Two throttle cables end in M6 adjusters, and this part holds them on a cast housing. Take the throttle shaft as origin, y and z square to it, and heights outward from the housing's boss face: the boss has an M5 thread at (-16.5, 9) and a 4.8 mm peg stands at (-26.5, 1.5). The cables run 43 degrees above the -y direction; the adjusters sit 51 mm out along them, at height 17.3, one 8.5 mm above and one 18.5 mm below the line through the shaft, and their nuts must not slip out sideways. A return spring 20 mm across surrounds the shaft, and a stop tab sweeps within 16.2 mm of it below z = 2.6. Either cable may push its adjuster towards the shaft with 200 N; outdoors, 200,000 a year.

A foot on the boss and an upright across the cables make one bent piece, so this is a progressive-die part in DC01 steel, zinc plated.

The thickness comes from the 200 N, which acts 15.8 mm above the middle of the foot. About 16 mm of width is left through the two holes: 200 x 15.8 / (16 x 3²/6) = 132 MPa. Sheet of 2 mm would see over 300 MPa there and yield.

One screw alone would let the foot turn, so a 5 mm hole also fits the peg. The foot's edge, with its rounded corner, stays 2.7 mm from the spring, and a step at z = 3.2 clears the stop tab.

Each adjuster drops into an open slot 6.5 mm wide between two fingers. The fingertips are bent back towards the shaft, 5.2 mm from the adjuster's axis. An M6 nut measures 5 mm to its flat, so it fits behind them and cannot slide out.

The model, in CadQuery:

```python
"""Cable bracket. The origin is the shaft's axis at the boss face. x (u) runs out along the cables, y (v) across them and downwards; the brief's heights run towards -z."""

import math

import cadquery as cq

LEVER_X = -36.5
LEVER_T = 2
DRUM_T = 2.5
DRUM_X = LEVER_X - LEVER_T
CHEEK_X = DRUM_X - DRUM_T
BRACKET_X, BRACKET_T, BRACKET_R, CABLE_ANGLE, REACH = -25.5, 3, 2.5, 43, 51
BRACKET_SCREW = (-16.5, 9)
PEG = (-26.5, 1.5)
PEG_D = 4.8
SEAT_MID, SEAT_SPAN, SEAT_W, NECK, FINGER, FINGER_OUT, FINGER_TIP = 5, 27, 6.5, 24, 4.5, 21, 4.6  # forks for M6 cable adjusters
SEAT_OUT = BRACKET_X - CHEEK_X + 1.8


def outline(corners):
    """A sketch through corners (x, y) or (x, y, radius)."""
    points = [c[:2] for c in corners]
    sketch = cq.Sketch().polygon(points + points[:1])
    for x, y, *r in corners:
        if any(r):
            sketch = sketch.reset().vertices(cq.selectors.NearestToPointSelector((x, y, 0))).fillet(*r)
    return sketch.reset()


def on_bracket(y, z):
    """A place on the housing as the bracket's (u, v)."""
    a = math.radians(CABLE_ANGLE - 180)
    return y * math.cos(a) - z * math.sin(a), y * math.sin(a) + z * math.cos(a)


t, r, bend = BRACKET_T, BRACKET_R, REACH - BRACKET_R
inner, outer = (SEAT_SPAN - SEAT_W) / 2 - FINGER, (SEAT_SPAN + SEAT_W) / 2 + FINGER
root, tip = SEAT_W / 2 - SEAT_OUT, -FINGER_OUT
foot = [(*on_bracket(y, z), k) for y, z, k in ((-31, -4.5, 5), (-19, -4.5, 3), (-17.5, 3.2, 1.5), (-10.7, 3.2, 5), (-10.7, 13, 5))]
fork = [(NECK / 2, -t - r, 0), (NECK / 2, -9.5, 3), (outer, -10.5, 4), (outer, tip, 0), (outer - FINGER, tip, 0), (outer - FINGER, root, 3.2),
        (inner + FINGER, root, 3.2), (inner + FINGER, tip, 0), (inner, tip, 0), (inner, root, 4)]

base = (
    cq.Workplane("XY")
    .placeSketch(outline([(bend, SEAT_MID - NECK / 2), (bend, SEAT_MID + NECK / 2), (bend - 5, SEAT_MID + NECK / 2, 10), *foot, (bend - 18, SEAT_MID - NECK / 2, 15)]))
    .extrude(-t)
)
base = base.cut(cq.Workplane("XY").pushPoints([on_bracket(*BRACKET_SCREW)]).circle(5.4 / 2).extrude(-t))
base = base.cut(cq.Workplane("XY").pushPoints([on_bracket(*PEG)]).circle((PEG_D + 0.2) / 2).extrude(-t))

# The square bend between the foot and the forks
neck = (
    cq.Workplane("XZ", origin=(0, SEAT_MID, 0))
    .moveTo(bend, 0)
    .radiusArc((REACH + t, -t - r), r + t)
    .lineTo(REACH, -t - r)
    .radiusArc((bend, -t), -r)
    .close()
    .extrude(NECK / 2, both=True)
)
forks = (
    cq.Workplane("YZ", origin=(REACH, SEAT_MID, 0))
    .placeSketch(outline(fork + [(-v, z, k) for v, z, k in reversed(fork)]))
    .extrude(t)
)

# A finger's bent tip
tip_r = 1.5
fingertip = (
    cq.Workplane("XZ")
    .moveTo(REACH, tip)
    .radiusArc((REACH - tip_r, tip - tip_r), tip_r)
    .lineTo(REACH - FINGER_TIP, tip - tip_r)
    .lineTo(REACH - FINGER_TIP, tip - tip_r - t)
    .lineTo(REACH - tip_r, tip - tip_r - t)
    .radiusArc((REACH + t, tip), -(tip_r + t))
    .close()
    .extrude(FINGER / 2, both=True)
    .edges("|Z and <X")
    .fillet(0.8)
)

bracket = base.union(neck).union(forks)
for v in (outer - FINGER / 2, inner + FINGER / 2):
    for side in (1, -1):
        bracket = bracket.union(fingertip.translate((0, SEAT_MID + side * v, 0)))

result = bracket
```
